A trailing fork with a distance-measuring wheel follows a survey robot. It turns on one pin at its pivot and carries its wheel on another. One design should serve both places. Sizes count from the fork's middle.

- Fork: two side plates, 3 mm thick, with inner faces at ±22.5 mm. Each has a 6.6 mm hole on the pin's axis.
- Pivot: plain plastic bushes with a bore of 15 mm, 44.6 mm across their flanges.
- Wheel: ball bearings with a bore of 15 mm, 44 mm across the hub.
- Tightening the fork must not pinch bushes or hub.
- Load: a kerb pushes the wheel with 220 N. With the fork against its lower stop, leverage raises this to 1.7 kN across the pivot.
- Wet grit. Wheel and pivot come apart with hand tools.
- Twenty pieces a year.

The side plates have holes for M6, so the pin sits between them rather than in them. It is a plain rod, 45 mm long, with an M6 thread in each end. The screws pull the plates against its ends, and the pin itself sets the gap: the bushes keep 0.4 mm of end play and the hub 1 mm, however tight the screws are.

The diameter is 14.9 mm, which turns freely in the plastic bushes and slides into the wheel's bearings by hand.

I check it as if all 1.7 kN acted at mid-span: 1,700 x 45 / 4 = 19 N m, or 59 MPa in the solid middle. The real load enters nearer the ends, so it is lower.

The threads are 10 mm deep; an M6 x 10 through 3 mm of plate uses 7. Stainless 303 turns easily and needs no coating that the bushes would wear off. The ends have 0.5 mm chamfers.

The part in FreeCAD (millimetres):

```python
"""Fork axle."""

import FreeCAD as App
import Part
from FreeCAD import Vector

Z = Vector(0, 0, 1)
PITCH = {3: 0.5, 4: 0.7, 6: 1, 8: 1.25}
FORK_GAP = 45
FORK_AXLE_D, FORK_AXLE_TAP = 15, 10


def seat(point, normal):
    """The place of a piece whose z points along normal."""
    return App.Placement(point, App.Rotation(Z, normal))


def shaft(d, start, end, edge=0.5):
    """A shaft along z from start to end, with every outer edge broken."""
    body = Part.makeCylinder(d / 2, end - start, Z * start)
    rims = [e for e in body.Edges if isinstance(e.Curve, Part.Circle)]
    return body.makeChamfer(edge, rims)


def drilled(shape, places, d, depth):
    """Flat-bottomed holes, each from its place down along -z."""
    for at in places:
        hole = Part.makeCylinder(d / 2, depth, Vector(0, 0, -depth))
        shape = shape.cut(hole.transformed(at.toMatrix()))
    return shape


def tapped(shape, places, d, depth, pitch=None):
    """Blind threads, drilled three pitches deeper."""
    pitch = pitch or PITCH[d]
    shape = drilled(shape, places, d, depth)
    return drilled(shape, places, round(d - pitch + 0.01, 1), depth + 3 * pitch)


axle = shaft(FORK_AXLE_D - 0.1, -FORK_GAP / 2, FORK_GAP / 2)
axle = tapped(axle, [seat(Z * (s * FORK_GAP / 2), Z * s) for s in (-1, 1)], 6, FORK_AXLE_TAP)

result = axle
Part.show(result)
```
